- Design the screw that works the rising clamp of a 40 A terminal. It turns in place, and the clamp climbs its thread.
- Datum: front face of the copper terminal plate, on which the screw's tip stands.
- The clamp has 4 mm of M5 x 0.8 thread, starting 0.3 mm above the datum. It rises 7 mm, and the plastic clipped to it then reaches 12.0 mm.
- The housing's pocket leaves the head 8.6 mm in the wire's direction and more across. At the two lower terminals a rivet's post stands in it, 3.55 mm from the screw's axis. At 18.9 mm a wall with a 5.6 mm hole closes it, and this wall must hold the screw when it is turned out, so that the clamp is driven open.
- The electrician's driver, flat or cross, comes through the 5.6 mm hole.
- Torque 2 Nm, giving about 2,000 N of thrust.
- Four per breaker, 1,200,000 a year. Indoors.

The screw is trapped between plate and housing, so its length follows from the two. It is 18.7 mm long in a space of 18.9 mm. When it is turned out, the head meets the wall after 0.2 mm and the clamp is pushed open.

- **Head:** 6.6 mm in diameter, free in the 8.6 mm pocket and 0.25 mm clear of the rivet's post, but too large for the 5.6 mm hole. A slot 1 mm deep and a cross recess 2.4 mm deep take either driver, and 1.3 mm of steel stays under the recess.
- **Shank:** 15 mm, threaded to 13.5 mm. The raised clamp's thread ends at 11.3 mm, so it never runs off, and the head stays 3 mm clear of the clamp's plastic.
- **Tip:** coned to a flat 3.8 mm across, which spreads the thrust to 2,000/11.3 = 176 MPa on the copper.
- **Material:** the thread's root carries 2,000/12.7 = 157 MPa of compression plus torsion, so boron steel is headed and hardened. The thread is rolled, and the neck stays at 4.5 mm, near the blank's size. Zinc plating protects it.

The part in build123d (millimetres):

```python
"""Terminal screw."""

from build123d import *

CUT = Mode.SUBTRACT
SCREW_D = 5
SCREW_L = 15
HEAD_D = 6.6
HEAD_H = 3.7
RECESS = 2.4
SCREW_SLOT = 1
SCREW_SECTION = [(0, 0), (1.9, 0), (SCREW_D / 2, 0.6), (SCREW_D / 2, SCREW_L - 1.5), (2.25, SCREW_L - 1.2), (2.25, SCREW_L), (HEAD_D / 2, SCREW_L),
                 (HEAD_D / 2, SCREW_L + HEAD_H - 0.15), (HEAD_D / 2 - 0.15, SCREW_L + HEAD_H), (0, SCREW_L + HEAD_H)]


def figure(*corners):
    """A polygon; a third number rounds that corner."""
    with BuildSketch() as sketch:
        Polygon(*[c[:2] for c in corners], align=None)
        for c in corners:
            if c[2:]:
                fillet(sketch.vertices().sort_by_distance((*c[:2], 0))[0], c[2])
    return sketch.sketch


def box(h0, d0, h1, d1, *radius):
    return figure((h0, d0, *radius), (h1, d0, *radius), (h1, d1, *radius), (h0, d1, *radius))


def cross(length, width):
    return box(-length / 2, -width / 2, length / 2, width / 2) + box(-width / 2, -length / 2, width / 2, length / 2)


def turned(section):
    with BuildPart() as part:
        with BuildSketch(Plane.XZ):
            add(figure(*section))
        revolve(axis=Axis.Z)
    return part.part


def screw_recess():
    return cross(4.2, 1.1) + figure((1.6, 0), (0, 1.6), (-1.6, 0), (0, -1.6))


top = Plane.XY.offset(SCREW_L + HEAD_H)
with BuildPart() as part:
    add(turned(SCREW_SECTION))
    extrude(top * screw_recess(), -RECESS, mode=CUT)
    extrude(top * box(-4, -SCREW_SLOT / 2, 4, SCREW_SLOT / 2), -SCREW_SLOT, mode=CUT)

result = part.part
```
